- Carries the two swinging blades of a toy quadcopter's propeller and turns them with the shaft.
- Heights are in mm above the fixed gear housing, on the shaft's axis. The hub must not touch that housing.
- Shaft: hexagon 2.15 across flats from 0.4 to 5.45, with a Ø2.5 shoulder below and its end at 5.45.
- Blades: two eyes, Ø7.4 with a 3.65 bore, 6.8 either side of the axis, between heights 3.12 and 5.3. They must swing freely by more than 110° each way.
- A flat cap closes the top at 5.45, with 1.6 holes for tapping screws over both blade axes. A third 1.6 hole, in the middle, takes an M1.4 screw into the shaft's threaded end, which keeps the propeller on the shaft.
- At 8,300 rpm each blade pulls outward with 12 N; drive torque is 6.3 mN m.
- 400,000 a year, knocked about in crashes.

Each blade needs a pin that takes 12 N and lets it swing. I mould pins, plate and boss as one piece in clear polycarbonate, which is tough enough for crashes if its inside corners are rounded. Pins and boss therefore meet the plate in a radius of 0.2 mm; from sharp corners there, polycarbonate would crack under a blow. The eyes have 0.27 mm of play between plate and cap, so an eye that is pulled onto its pin's radius still has 0.07 mm left and swings freely.

The pins are 3.4 mm, 0.25 mm under the eyes' bore, and are cored for the cap's screws. If a pin carried the pull alone, with the eye's middle 1.3 mm above the plate, its root would see about 4 MPa. The plate is 1.1 mm thick and 7.8 mm wide, and its underside clears the housing by 1.9 mm.

The boss runs the hexagon's full height, so the torque is spread over 5 mm, and about 1 mm of wall is left at the corners. Those corners stay sharp, as a radius of 0.2 mm would foul the shaft's, and are the weak spot that is left in a crash. Boss and pins end level at 5.45, so the cap bottoms on them and not on the eyes. Everything points along the shaft, so a plain two-part mould does it.

The part in build123d (millimetres):

```python
"""Hub."""

import math
from build123d import *

BOSS_DRAFT = 0.6
SMALL, LARGE = 1.4, 1.7  # tapping screws
PILOT = {SMALL: 1.1, LARGE: 1.35}
LEAD_IN = 0.3
SIDES = (1, -1)
HUB_AF = 2.18
PIVOT_R, PIN_D, HUB_W, HUB_BOSS = 6.8, 3.4, 7.8, 4.6
HUB_Z = 0.4
PLATE_Z = (1.9, 3)
ROOT_R = 0.2  # where pins and boss meet the plate; less than the eyes' end play of 0.27
CAP_Z = (5.45, 6.55)
CAP_TOP = 7.6
UP = (Align.CENTER, Align.CENTER, Align.MIN)
CUT = Mode.SUBTRACT


def slope(angle):
    return math.tan(math.radians(angle))


def post(at, d, root, tip, draft=BOSS_DRAFT):
    """A round boss, d across at its tip, that thickens toward its root."""
    plane = Plane((at[0], at[1], root), z_dir=(0, 0, tip - root))
    return Solid.make_cone(d / 2 + abs(tip - root) * slope(draft), d / 2, abs(tip - root), plane)


def pilot(at, screw, mouth, floor):
    """A cored hole for a tapping screw, with its lead-in."""
    way, d = math.copysign(1, floor - mouth), PILOT[screw]
    return post(at, d - abs(floor - mouth) * slope(BOSS_DRAFT), mouth, floor) + post(at, d, mouth - way * 0.05, mouth + way * LEAD_IN, 35)


with BuildPart() as hub:
    with BuildSketch(Plane.XY.offset(PLATE_Z[0])):
        SlotCenterToCenter(2 * PIVOT_R, HUB_W)
    extrude(amount=PLATE_Z[1] - PLATE_Z[0])
    with Locations((0, 0, HUB_Z)):
        Cylinder(HUB_BOSS / 2, CAP_Z[0] - HUB_Z, align=UP)
    with Locations([(s * PIVOT_R, 0, PLATE_Z[1]) for s in SIDES]):
        Cylinder(PIN_D / 2, CAP_Z[0] - PLATE_Z[1], align=UP)
    chamfer(hub.edges().filter_by(GeomType.CIRCLE).group_by(Axis.Z)[-1], 0.2)
    # the inside corners at the plate, without the plate's own round ends
    corners = hub.edges().filter_by(GeomType.CIRCLE).filter_by_position(Axis.Z, PLATE_Z[0] - 0.1, PLATE_Z[1] + 0.1)
    fillet([edge for edge in corners if edge.radius < HUB_W / 2 - 0.1], ROOT_R)
    with BuildSketch():
        RegularPolygon(HUB_AF / 2, 6, major_radius=False)
    extrude(amount=CAP_TOP, mode=CUT)
    add([pilot((s * PIVOT_R, 0), SMALL, CAP_Z[0], 0) for s in SIDES], mode=CUT)

result = hub.part
```
